This is the left end wall of a small case that keeps a controller board in view. Datum: middle of the wall's length, underside of the case floor. Sizes in mm, rear positive.

- Floor: top at height 2, with a centred slot in its edge, 16.2 long and 2 deep.
- Front and rear walls: inner faces 55 apart, outer faces 59. Their upper corners are notched 2 wide and 2.5 high, down from height 19.3.
- Lid: underside at 19.6, carried by posts. It must not rest on this wall.
- USB socket: 12 wide, 10.9 high, centre at 11.4, bottom at 5.6. It stands 1.6 out through the wall.
- Power jack: axis at -19.1, height 11.9, just inside the wall. A plug grip 12 across must reach it.
- Reset button: at 1.2, top at 10.4, 59 inside. A thin rod must press it.
- The case is fitted from below over the mounted board.
- 20 a year, indoors.

The board must be seen, so I cut the wall from 2 mm clear cast acrylic by laser, and anneal it before it is cemented. A 16 mm tab enters the floor's slot, and two fingers 2.5 mm high lie in the notches of the neighbouring walls. The top edge is at 19.3, which leaves 0.3 under the lid.

The USB socket stands out through the wall, and the case comes up from below, so its notch must be open to the rim. It is 13 wide and starts at 5.2, 0.4 under the socket. The jack's notch is also 13 wide, round at the bottom and open at the top, and passes the 12 mm grip. Only 1.9 mm of sheet is left between it and the wall's front end; the cemented finger above and the front wall beside it hold that strip.

A 4.5 mm port at height 11.7 lets a rod in over the reset button, to be levered down. It sits 1 mm forward of the button and so keeps 2.5 mm of sheet to the USB notch.

The part in CadQuery (millimetres):

```python
"""Left wall, drawn flat: x runs rearward from the middle of its length, y up from the underside of the case floor, z inward from its outer face."""

import cadquery as cq

PCB_T = 1.6
UNO_W = 68.58
UNO_D = 53.34
USB_AT = (-6.35, 38.1)
JACK_AT = (-1.9, 7.6)
JACK_AXIS_Z = 6.3
CASE_D = 59
CASE_WALL = 2
POST_L = 11
POST_NUT_H = 2
PLATE_T = 3
UNO_Z = CASE_WALL + POST_NUT_H
PLATE_Z = UNO_Z + PCB_T + POST_L
LID_Z = PLATE_Z + PLATE_T
RIM_GAP = 0.3  # over the walls, so that the posts alone set the lid's height
WALL_H = LID_Z - RIM_GAP - CASE_WALL
FINGER_H = 2.5
TAB_L = 16
NOTCH_W, USB_NOTCH_Z = 13, 5.2  # in the left wall, for the USB socket and for a power plug's grip of 12
RESET_PORT_D, RESET_PORT_Y, RESET_PORT_Z = 4.5, 0.2, 11.7  # a rod through the left wall levers the reset button down


def on_uno(place):
    """A place on the controller, in the case's frame."""
    return place[0] - UNO_W / 2, place[1] - UNO_D / 2


INSIDE_Y = CASE_D / 2 - CASE_WALL


def end_wall_outline():
    """Its x is the case's y."""
    top = CASE_WALL + WALL_H
    half = [
        (TAB_L / 2, 0),
        (TAB_L / 2, CASE_WALL),
        (INSIDE_Y, CASE_WALL),
        (INSIDE_Y, top - FINGER_H),
        (CASE_D / 2, top - FINGER_H),
        (CASE_D / 2, top),
    ]
    return cq.Workplane("XY").polyline(half + [(-x, y) for x, y in reversed(half)]).close()


usb_notch = (
    cq.Workplane("XY", origin=(on_uno(USB_AT)[1], USB_NOTCH_Z, 0))
    .box(NOTCH_W, LID_Z, CASE_WALL, centered=(True, False, False))
    .edges("|Z")
    .fillet(0.5)
)

jack_y, jack_z = on_uno(JACK_AT)[1], UNO_Z + PCB_T + JACK_AXIS_Z

result = (
    end_wall_outline()
    .extrude(CASE_WALL)
    .cut(usb_notch)
    .moveTo(jack_y, jack_z)
    .circle(NOTCH_W / 2)
    .cutBlind(CASE_WALL)
    .moveTo(jack_y, jack_z + WALL_H / 2)
    .rect(NOTCH_W, WALL_H)
    .cutBlind(CASE_WALL)
    .moveTo(RESET_PORT_Y, RESET_PORT_Z)
    .circle(RESET_PORT_D / 2)
    .cutBlind(CASE_WALL)
)
```
